Please stiffen the front of an instrument's deck. The deck is a 10 mm aluminium plate, 575 mm wide and 403 mm deep. It rests on a rim along each side; the screw lines are 553 mm apart, and 535 mm is free between the rims.

A turntable bearing hangs under it, 95 mm across, centred 61 mm behind the front edge and 30.5 mm left of mid-width. It brings down 530 N. Sag under that load must stay below 0.2 mm, or a lift beside the turntable misses its shelves.

The inside floor is 87 mm below the deck, and cables need 20 mm of that to pass. The turntable sweeps 5 mm above the deck, so nothing may stand proud there. The deck can be drilled to suit. Dry room air, 150 a year.

Between the deck's front edge and the bearing there are 61 - 47.5 = 13.5 mm. A 12 mm bar fits, so the stiffness has to come from depth.

At 60 mm deep the second moment is 12 x 60³ / 12 = 216,000 mm⁴. With the whole 530 N at mid-span the bar sags 530 x 553³ / (48 x 69,000 x 216,000) = 0.13 mm, without help from the deck. Below it 27 mm stay open for cables.

It is 12 x 60 mm flat bar in 6061, sawn to 520 mm, which drops between the rims with 15 mm to spare. The section is a stock size, so only the ends are cut.

Four M4 threads, 8 mm deep, in the top edge take countersunk screws through the deck. They sit 85 and 250 mm either side of the middle.

The part in OpenSCAD (millimetres):

```openscad
// Deck beam.

$fn = 96;

BEAM_L = 520;
BEAM_T = 12;
BEAM_H = 60;
BEAM_HOLES = [-250, -85, 85, 250];  // from the deck's mid-width
THREAD_PITCH = [[2, 0.4], [3, 0.5], [4, 0.7], [5, 0.8], [6, 1]];
eps = 0.01;

// Holes into a face that looks toward +z.
module drill(points, d, depth) {
    for (p = points)
        translate(p)
            translate([0, 0, -depth])
                cylinder(d = d, h = depth + eps);
}

module tap(points, m, depth) {
    pitch = lookup(m, THREAD_PITCH);
    drill(points, m, depth);
    drill(points, m - pitch, depth + 3 * pitch);
}

module beam() {
    difference() {
        translate([-BEAM_L / 2, -BEAM_T / 2, -BEAM_H])
            cube([BEAM_L, BEAM_T, BEAM_H]);
        tap([for (x = BEAM_HOLES) [x, 0, 0]], 4, 8);
    }
}

beam();
```
